A bench gas instrument of up to 22 kg needs its floor. It stands on four glued-on feet, 20 mm across, at x 38 and 372, y 38 and 199. In mm, x runs back and y left from the case's front right corner.

- Chassis flanges stand on it, threaded M3 at x/y 13.5/105, 13.5/180, 39/134.5, 39/178.5, 69.5/14, 69.5/70, 120/74, 370/74, 396.5/50 and 396.5/170.
- The case's sides are y 0 and 229; its rear wall ends at x 408.5.
- Side panels drop on to M3 pegs through 5.2 mm holes at 92/12, 370/12, 130/217 and 370/217.
- Two flat filter clips take M3 screws from above at 225/177 and 305/177.
- A corner door of 1.5 mm sheet stands on the front and right edges and slides off forwards. A fingernail must reach under its side near x 44.

Limit 1.3 kg. Wiped with ethanol. 500 a year.

The door decides the form. Upturned edges at the front and right would take the place where it stands, and the walls bring their own flanges, so the base is a flat plate of 408.5 × 229 mm. It is punched from DC01 steel and powder coated against the ethanol.

At 1.5 mm it weighs 408.5 × 229 × 1.5 × 7.85 / 1,000,000 = 1.1 kg. A 2 mm plate would weigh 1.47 kg, over the limit.

Ten 4.2 mm holes pass the M3 screws from below. The 0.6 mm of play all round lets the walls line up. Pegs and filter clips need threads in the base itself, so drawn collars lengthen these from 1.5 to 2.8 mm. The peg collars point up: at 4.5 mm across they also locate the panels' 5.2 mm holes. The two filter collars point down, so the clips lie flat.

An 18 × 6 mm notch at x 35 to 53 runs under the door. The door covers its outer 1.5 mm, which leaves 4.5 mm of depth for a nail. A fingernail is some 8 to 15 mm wide, so a notch of 6 mm would let in its corner at most; 18 mm leaves the widest nail 1.5 mm on each side.

The part in FreeCAD (millimetres):

```python
"""Base."""

import FreeCAD as App
import Part
from FreeCAD import Vector

Z = Vector(0, 0, 1)

DEPTH, WIDTH = 410, 229
T = 1.5
EDGE = 12
FOOT_H = 8
SEAM = 81.5
FLOOR = FOOT_H + T
BACK, WALL_Y = DEPTH - 2 * T, 86
COLLAR_H = 1.3
PANEL_CLEAR = 4.2
BEZEL_Y = 156.5
YOKE_X = (24, 54)
FILTER_D, FILTER_L, CLIP_T, CLIP_REACH = 20, 130, 1, 17
FILTER = Vector(200, 160, FLOOR + CLIP_T + FILTER_D / 2)
FILTER_CLIPS = [FILTER + Vector(x, 0, 0) for x in (25, FILTER_L - 25)]
CASE_SCREWS = {
    "front foot": [Vector(T + EDGE, y, FOOT_H) for y in (105, 180)],
    "partition foot": [Vector(x, WALL_Y - EDGE, FOOT_H) for x in (120, 370)],
    "trap foot": [Vector(SEAM - EDGE, y, FOOT_H) for y in (EDGE + 2, 70)],
    "rear foot": [Vector(BACK + T - EDGE, y, FOOT_H) for y in (50, 170)],
    "yoke": [Vector(sum(YOKE_X) / 2, BEZEL_Y + y, FOOT_H) for y in (-22, 22)],
}
PLAIN_SCREWS = {
    "right pegs": [Vector(x, EDGE, FOOT_H) for x in (92, 370)],  # they stay in the base, and the side panels lift off their tips
    "left pegs": [Vector(x, WIDTH - EDGE, FOOT_H) for x in (130, 370)],
    "filter": [p + Vector(0, CLIP_REACH, CLIP_T - FILTER_D / 2) for p in FILTER_CLIPS],
}


def holes(shape, places, way, d, depth=T):
    """Holes from the places into the work, against way."""
    return shape.cut([Part.makeCylinder(d / 2, depth, p, -way) for p in places])


def collars(shape, places, way, under):
    """Drawn collars, tapped M3, in a sheet that lies so far under the screw heads."""
    rods = [Part.makeCylinder((3 + T) / 2, T + COLLAR_H, p - way * under, -way) for p in places]
    shape = shape.multiFuse(rods).removeSplitter()
    return holes(shape, places, way, 3, under + T + COLLAR_H)


base = Part.makeBox(BACK + T, WIDTH, T, Vector(0, 0, FOOT_H))  # the corner door's front and side stand on it
base = base.cut(Part.makeBox(18, 6, T, Vector(35, 0, FOOT_H)))  # a nail's room under the door
base = holes(base, [p for places in CASE_SCREWS.values() for p in places], -Z, PANEL_CLEAR)
base = collars(base, PLAIN_SCREWS["right pegs"] + PLAIN_SCREWS["left pegs"], -Z, 0)
base = collars(base, PLAIN_SCREWS["filter"], Z, 2 * CLIP_T)

result = base
Part.show(result)
```
